When a robot's wrist is pushed onto its forearm, its innermost shaft has to plug into a long drive tube. Design the socket on the tube's front end.

Put the datum at the socket's mouth. The shaft enters 14 mm deep. It has a 17-tooth involute spline, module 0.6 and 20°, with 11.4 mm tip diameter and a nose tapered to 8.4 mm. The tube is steel, 18 mm outside and 11 mm inside; it begins 16 mm behind the mouth. Around both turns another tube with a 25 mm bore, which must not be touched in work. Before the shaft is in, the socket may rest in that bore.

The drive passes 7 Nm at peak, reversing, at up to 4,300 rpm. It is dry in there and nobody can reach in to tighten anything. 800 a year.

The socket must find the shaft blind and stay on the tube without screws. I turn it from quenched and tempered 42CrMo4 and broach the 17-tooth spline through the front 16 mm.

The outside is 23.5 mm, which leaves 0.75 mm all round in the 25 mm bore. Resting there before assembly, the socket is at most 0.75 mm off centre. The shaft's nose then reaches 4.2 + 0.75 = 4.95 mm from the socket's axis, inside the chamfered mouth of 5.2 mm radius. So it still enters.

Behind the spline a 17.96 mm bore, 24 mm long, is shrunk over the 18 mm tube; its shoulder sets the depth. The 0.04 mm interference gives about 77 MPa of pressure. At a friction of 0.12 that holds roughly 110 Nm against the 7 Nm needed. The ring stress is near 300 MPa, which this steel bears in its tempered state. No pin or key weakens the thin wall.

CAD program (CadQuery, mm):

```python
"""A6 spline sleeve."""

import math
import cadquery as cq

FOREARM_LENGTH = 820
BACKLASH = 0.12
TUBE_D, TUBE_FRONT = 18, -321
MODULE, TEETH, MOUTH = 0.6, 17, 483
SPLINE_PLAY = 0.04
SLIP = 24  # how far a tube goes into its sleeve or over its coupling
EDGE = 0.5


def polar(r, angle):
    return r * math.cos(math.radians(angle)), r * math.sin(math.radians(angle))


def gear(module, teeth, level, height, thinned=BACKLASH, longer=0):
    """An involute wheel of 20 degrees with a tooth on +x."""
    pitch, pressure = module * teeth / 2, math.radians(20)
    base, root, tip = pitch * math.cos(pressure), pitch - 1.25 * module, pitch + module + longer
    involute = lambda a: math.tan(a) - a
    thick = module * math.pi / 2 - thinned
    half = lambda r: math.degrees(thick / (2 * pitch) + involute(pressure) - involute(math.acos(min(base / r, 1))))
    radii = [root + (tip - root) * f for f in (0, 0.14, 0.4, 0.7, 1)]
    flank = [(r, half(r) + (math.degrees(0.16 * module / r) if r == root else 0)) for r in radii]
    outline = cq.Workplane("XY", origin=(0, 0, level)).moveTo(*polar(root, -flank[0][1]))
    for k in range(teeth):
        up, down = ([polar(r, 360 * k / teeth + side * a) for r, a in flank] for side in (-1, 1))
        after = polar(root, 360 * (k + 1) / teeth - flank[0][1])
        outline = (
            outline.spline(up[1:], includeCurrent=True)
            .lineTo(*down[-1])
            .spline(down[-2::-1], includeCurrent=True)
            .lineTo(*after)
        )
    return outline.close().extrude(height)


def spline_sleeve(d, shrink):
    """Splined at its mouth, shrunk on its tube at the other end."""
    seat, tips = FOREARM_LENGTH + TUBE_FRONT - MOUTH, round(MODULE * (TEETH - 1.4), 1)
    length = seat + SLIP
    outer, inner, fit = d / 2, tips / 2, (TUBE_D - shrink) / 2
    body = (
        cq.Workplane("XZ")
        .polyline([
            (outer - EDGE, 0),
            (outer, EDGE),
            (outer, length - EDGE),
            (outer - EDGE, length),
            (fit + EDGE, length),
            (fit, length - EDGE),
            (fit, seat),
            (inner + EDGE, seat),
            (inner, seat - EDGE),
            (inner, EDGE),
            (inner + EDGE, 0),
        ])
        .close()
        .revolve(360, (0, 0, 0), (0, 1, 0))
    )
    broach = gear(MODULE, TEETH, -1, seat + 2, BACKLASH - SPLINE_PLAY, 0.15)
    return body.cut(broach)


result = spline_sleeve(23.5, 0.04)
```
